Two screw drives in a putting machine each hang on a double-row bearing, 12 × 32 × 15.9 mm, which lies flush in a seat in the face of an aluminium bracket. Normal load presses it into the seat; a push on the raised screen, or the lift drive running down against its lower stop, pulls it out with up to 1.2 kN, and this part must keep it in. The face is at least 68 mm square and has four M4 threads, 19 mm each way from the bearing's centre. A 16 mm screw turns through the middle, against the inner ring of 18.4 mm; the outer ring begins at 27.6 mm. In one drive a urethane ring of 20 × 40 mm is glued on top as an end stop. A hundred are needed a year.

Only the outer ring may be touched, so a flat plate with a 27 mm hole is enough: it covers the whole outer ring and stays over 4 mm clear of the turning inner one.

The plate is 3 mm steel. At 1.2 kN each of its four screws carries 300 N, about 12 mm outside the ring's middle. On a strip 20 mm wide that is 3,600 / 30 = 120 MPa, half of what S235 bears. At 2 mm the same load would give 270 MPa and bend it.

Its outline is a 52 mm square with 6 mm corners, which leaves 7 mm round the 19 mm hole pattern and stays inside the bracket's face. The flat top also gives the urethane ring a seat from 27 to 40 mm.

Everything is cut by laser in one pass, holes included, and the same piece serves both drives.

CAD program (CadQuery, mm):

```python
"""Thrust retainer."""

import cadquery as cq

SIDES = (-1, 1)
CLEAR = {3: 3.4, 4: 4.5, 5: 5.5, 6: 6.6, 8: 9, 10: 11}


def corners(a, b):
    return [(i * a, j * b) for i in SIDES for j in SIDES]


BRACKET_BORE = 27
RETAINER_HALF, RETAINER_THICK, RETAINER_HOLES = 26, 3, 19

retainer = (
    cq.Workplane("XY")
    .rect(2 * RETAINER_HALF, 2 * RETAINER_HALF)
    .extrude(RETAINER_THICK)
    .edges("|Z")
    .fillet(6)
    .faces(">Z")
    .workplane(origin=(0, 0, RETAINER_THICK))
    .hole(BRACKET_BORE)
    .pushPoints(corners(RETAINER_HOLES, RETAINER_HOLES))
    .hole(CLEAR[4])
)

result = retainer
```
